A mixer's drum turns on this fixed spindle, which is clamped in a boss with a 35 mm bore, 90 mm long. From the boss's front face forward: 2 mm of shims, a seal for a 42 mm shaft at 14 to 21 mm, a 6007 bearing (35 mm bore) at 30 to 44 mm, a 6006 (30 mm bore) at 114 to 127 mm with a circlip ahead of it, and the drum's closed end at 136 mm. Behind the boss come a 6 mm spring washer and an M30 × 2 nut, 24 mm high. The worst load is 1,750 N square to the axis, 270 mm ahead of the boss. Thrust reaches 900 N either way. Grit gets as far as the seal. The yearly number is 500.

Bending at the boss comes first: 1,750 N × 0.27 m = 473 N·m, and 112 MPa on 35 mm. Normalised C45 bar of this size yields at 305 MPa, which gives a factor of 2.7.

The diameters fall from a 42 mm collar to 35 and 30 mm, so the bearings slide on from the front. The collar does two jobs: its rear face clamps against the shims, and its rim is the seal's track. The step at 114 mm takes the thrust through the 6006, and the circlip holds the drum on in a pour. The 6007 floats. Since the inner rings stand still under the load, their seats can be a sliding fit.

It is turned from bar, and the seats and the seal's track are ground. Nothing else would stop it turning while the nut is tightened, so a 14 mm hexagon socket is broached in the rear end.

The model, in CadQuery:

```python
"""Spindle, its axis along z and its front end up; z = 0 lies 140 mm ahead of the boss's front face."""

from math import cos, radians, tan
import cadquery as cq

BOSS_S = -230
BOSS_L = 90
DRUM_BEARING, TIP_BEARING = (35, 62, 14), (30, 55, 13)  # 6007 and 6006: the first passes freely over the seat of the second
SEAL, SHIM = (42, 62, 7), (35, 45, 1)  # DIN 3760 and DIN 988
THREAD_D = 30
SOCKET_AF, SOCKET_DEEP, SOCKET_DRILL, SOCKET_DRILL_DEEP = 14, 16, 14.3, 20  # a hexagon key holds the spindle against its nut
BEARING_S = -110
SLEEVE = (50, 60, 70)  # between the outer rings, so that both are pressed in without load on the balls
COLLAR_S, SPINDLE_S = BOSS_S + BOSS_L + 2 * SHIM[2], BOSS_S - 34
SLEEVE_S = BEARING_S + DRUM_BEARING[2]
INNER_S = SLEEVE_S + SLEEVE[2]
TIP_S, COLLAR_END = INNER_S + TIP_BEARING[2], BEARING_S - 0.5  # the tip bearing locates the drum, and the other floats
SHAFT_CLIP = (28.6, 36, 1.5)
SEAT_R, TIP_R = (bearing[0] / 2 - 0.007 for bearing in (DRUM_BEARING, TIP_BEARING))  # g6: the standing rings slide on
SHANK_R, COLLAR_R = DRUM_BEARING[0] / 2 - 0.03, SEAL[0] / 2  # slides in the boss; runs in the seal
SPINDLE_REAR = [(THREAD_D / 2 - 1.5, SPINDLE_S), (THREAD_D / 2, SPINDLE_S + 1.5), (THREAD_D / 2, BOSS_S + 3), (SHANK_R, BOSS_S + 10),
                (SHANK_R, COLLAR_S), (COLLAR_R - 1, COLLAR_S), (COLLAR_R, COLLAR_S + 2)]
SPINDLE_FRONT = [(TIP_R - 1, TIP_S + 6), (TIP_R, TIP_S + 4), (TIP_R, INNER_S), (SEAT_R - 0.3, INNER_S), (SEAT_R, INNER_S - 0.3),
                 (SEAT_R, COLLAR_END), (COLLAR_R - 0.5, COLLAR_END), (COLLAR_R, COLLAR_END - 0.5)]


def ring(bore, outside, width):
    return cq.Workplane("XY").circle(outside / 2).circle(bore / 2).extrude(width)


def turned(points):
    """A half section of (radius, z), revolved about z."""
    return cq.Workplane("XZ").polyline(points).close().revolve(360, (0, 0, 0), (0, 1, 0))


def drilled(d, depth, point):
    """A hole that runs down from z = 0, and ends in the drill's point."""
    return turned([(0, 0), (d / 2, 0), (d / 2, -depth), (0, -depth - d / 2 / tan(radians(point / 2)))])


clip_groove = ring(SHAFT_CLIP[0], SHAFT_CLIP[1], SHAFT_CLIP[2] + 0.1).translate((0, 0, TIP_S))
socket_drill = (
    drilled(SOCKET_DRILL, SOCKET_DRILL_DEEP, 140)
    .rotate((0, 0, 0), (1, 0, 0), 180)
    .translate((0, 0, SPINDLE_S))
)
socket = (
    cq.Workplane("XY", origin=(0, 0, SPINDLE_S))
    .polygon(6, (SOCKET_AF + 0.1) / cos(radians(30)))
    .extrude(SOCKET_DEEP)
)

result = (
    turned([(0, SPINDLE_S), *SPINDLE_REAR, *SPINDLE_FRONT[::-1], (0, SPINDLE_FRONT[0][1])])
    .cut(clip_groove)
    .cut(socket_drill)
    .cut(socket)
)
```
